Cream is flung from the neck of a spinning drum and has to end up in a jar. Design the ring that catches it. Datum: the rim of the ring below, on which yours sits and turns by hand to any side.

The ring below has a bore of 124.4 and an outside of 129.4. Its inner collar rises to 14 at radius 26. On yours, at height 27, stands a plastic chamber with a spigot 126 across and 4 deep, and a skirt 131 across. The skirt closes in over your ring as a hollow cone, 122 across inside at height 29 and 72 at height 64. It presses down with 140 N when the milk bowl above is full.

The drum's neck passes through the middle: 46 across up to height 26, 42 above. Cream leaves it at height 35. Skim milk leaves at height 20 and must stay under your piece.

Jars stand on the bench with their mouths up to 65 below the datum. The machine's feet reach radius 100, so the stream should fall outside 110. Washed daily; 10,000 a year.

Two jets leave the drum 15 mm apart in height, and this ring has to pass between them. Its inner wall is a cone rising at 37 degrees to a lip at 30.5, about 4.5 under the cream. The lip's hole is 48 across, 3 clear of the neck. Skim milk strikes the cone's underside and runs down into the ring below.

Cream flies out 8 above my rim, strikes the inside of the chamber's skirt and runs down into a trough 14.5 deep. It leaves by a tangential spout, open on top. The spout narrows from 36 to 25 and turns down at its tip, 136 along the tangent and 16 below the datum. That is above any jar and well outside the feet.

A spigot 4 deep with 0.3 of play lets the ring swivel. I die cast it with walls of 2.5 and 2.5 degrees of draft, then polish it. The spigot is thinner, 1.8, and the band between it and the trough's floor is thicker, about 5, as it reaches from the spigot to the ring's outside. The open spout needs no core. The alloy is A380, but its copper content rules it out for food, so it must be replaced by a low-copper grade such as AlSi12.

The part in FreeCAD (millimetres):

```python
"""Cream collector; z = 0 is its own rim, 27 above the rim of the ring below."""

import math
import FreeCAD as App
import Part
from FreeCAD import Vector

WALL, PLAY = 2.5, 0.3  # mouldings and castings; radial play of the nested spigots
SPIGOT_H, SPIGOT_T = 4, 1.8
RING_H, RING_TAPER, SKIM_R, TROUGH_DEPTH = 27, 1.2, 63.5, 14.5
CONE_R = 48.5
CREAM_LIP = (24, 37)
SPOUT_L, SPOUT_DROP, SPOUT_ROOT_W, SPOUT_TIP_W, SPOUT_BLEND, SPOUT_DRAFT, SPOUT_ROOT_ANGLE = 136, 43, 36, 25, 5, 2.5, 30
SPOUT_TOP = [(70, 0, 30), (133.5, -20.5, 12), (SPOUT_L, -SPOUT_DROP)]
SPOUT_BED = [(0, -TROUGH_DEPTH), (50, -TROUGH_DEPTH, 40), (131, -32, 6), (SPOUT_L - 3, -SPOUT_DROP)]
CREAM_R = SKIM_R + RING_TAPER


def outline(*points):
    """A face in the XZ plane through corners (u, v), or (u, v, fillet radius)."""
    corners = [Vector(p[0], 0, p[1]) for p in points]
    bends = []
    for p, before, corner, after in zip(points, corners[-1:] + corners, corners, corners[1:] + corners[:1]):
        if len(p) < 3:
            bends.append([corner])
            continue
        radius = p[2]
        back, ahead = (before - corner).normalize(), (after - corner).normalize()
        half = back.getAngle(ahead) / 2
        middle = (back + ahead).normalize()
        reach = radius / math.tan(half)
        bends.append([corner + back * reach, corner + middle * (radius / math.sin(half) - radius), corner + ahead * reach])
    edges = []
    for previous, bend in zip(bends[-1:] + bends, bends):
        edges.append(Part.LineSegment(previous[-1], bend[0]).toShape())
        if len(bend) == 3:
            edges.append(Part.Arc(*bend).toShape())
    return Part.Face(Part.Wire(edges))


def parallel(line, t):
    """The line moved t to its left, with concentric fillets and square ends."""
    ways = [(Vector(*b[:2]) - Vector(*a[:2])).normalize() for a, b in zip(line, line[1:])]
    normals = [Vector(-w.y, w.x, 0) for w in ways]
    first, last = (Vector(1 / n.x, 0, 0) if abs(n.x) > abs(n.y) else Vector(0, 1 / n.y, 0) for n in (normals[0], normals[-1]))
    steps = [first, *((a + b) * (1 / (1 + a.dot(b))) for a, b in zip(normals, normals[1:])), last]
    turns = [0, *(math.copysign(t, a.cross(b).z * t) for a, b in zip(ways, ways[1:])), 0]
    return [(p[0] + t * s.x, p[1] + t * s.y, *(max(r - k, 0.5) for r in p[2:])) for p, s, k in zip(line, steps, turns)]


def drafted_plan(near, root, tip, end):
    """The plan of the spout at z = 0, its two walls drawn in by the draft towards the bottom."""

    def level(z):
        draft = -z * math.tan(math.radians(SPOUT_DRAFT))
        slant = draft * math.hypot(1, (root - tip) / (5 - end))  # the draft of the oblique wall, measured along y
        return [Vector(5, near + draft, z), Vector(5, root - slant, z), Vector(end, tip - slant, z), Vector(end, near + draft, z)]

    top, bottom = level(1), level(-SPOUT_DROP - 1)
    loops = [top, bottom[::-1], *([top[i], top[i - 1], bottom[i - 1], bottom[i]] for i in range(4))]
    faces = [Part.Face(Part.makePolygon([*loop, loop[0]])) for loop in loops]
    return Part.makeSolid(Part.Shell(faces))


def spout_body(r, side, inset, corner):
    """The spout of a ring of radius r, or its channel: the side view within the drafted plan."""
    near, end = inset - r, -SPOUT_L - 10
    plan = drafted_plan(near, SPOUT_ROOT_W - r - inset, SPOUT_TIP_W - r - inset, end)
    side_view = outline(*((-p[0], *p[1:]) for p in side))  # the spout runs towards -x
    body = side_view.extrude(Vector(0, -80, 0)).common(plan).removeSplitter()
    edges = []
    for f in body.Faces:
        u0, u1, v0, v1 = f.ParameterRange
        if f.normalAt((u0 + u1) / 2, (v0 + v1) / 2).z < -0.1 and f.CenterOfMass.z > 1 - SPOUT_DROP:
            edges += [e for e in f.Edges if abs(e.tangentAt((e.FirstParameter + e.LastParameter) / 2).y) < 0.5]
    return body.makeFillet(corner, edges)


def spout_channel(r):
    side = [(0, 0), (SPOUT_L + 5, 0), (SPOUT_L + 5, -SPOUT_DROP), *SPOUT_BED[::-1]]
    core = Part.makeCylinder(CONE_R + 5, 2 * RING_H, Vector(0, 0, -RING_H))
    return spout_body(r, side, WALL + 0.2, 1).cut(core)


def lip_level(lip):
    return (CONE_R - lip[0]) * math.tan(math.radians(lip[1])) - TROUGH_DEPTH - WALL


r0 = CREAM_R
seat_r = CREAM_R - WALL
lip = CREAM_LIP

r1, spigot_r, (hole_r, slope), lip_z = r0 + RING_TAPER, seat_r - PLAY, lip, lip_level(lip)
rise, upright = math.tan(math.radians(slope)), WALL / math.cos(math.radians(slope))
under, foot = -TROUGH_DEPTH - WALL, -RING_H - SPIGOT_H

spout = spout_body(r1 + 0.1, [(0, 0), *SPOUT_TOP, *parallel(SPOUT_BED, -WALL)[::-1]], 0, 3).cut(
    Part.makeCylinder(r0 - 1, 2 * RING_H, Vector(0, 0, -RING_H))
)

profile = outline(
    (r1, 0), (r0, -RING_H), (spigot_r, -RING_H, 0.5), (spigot_r - 0.2, foot), (spigot_r - SPIGOT_T, foot), (spigot_r - SPIGOT_T - 0.7, under, 1.5),
    (CONE_R, under, 4), (hole_r, lip_z), (hole_r + 0.15, lip_z + 2), (hole_r + (upright - 2) / rise, lip_z + 2),
    (CONE_R + (upright - WALL) / rise, -TROUGH_DEPTH, 2), (r1 - WALL - 0.8, -TROUGH_DEPTH, 1), (r1 - WALL, 0, 0.5),
)
ring = profile.revolve(Vector(0, 0, 0), Vector(0, 0, 1), 360).fuse(spout).removeSplitter()

root_angle = math.radians(SPOUT_ROOT_ANGLE)
root = Vector(-r1 * math.cos(root_angle), -r1 * math.sin(root_angle), -5)  # where the spout's inner wall meets the ring
root_edge = min(ring.Edges, key=lambda e: e.CenterOfMass.distanceToPoint(root))
ring = ring.makeFillet(SPOUT_BLEND, [root_edge])
ring = ring.cut(spout_channel(r1)).removeSplitter()

result = ring
Part.show(result)
```
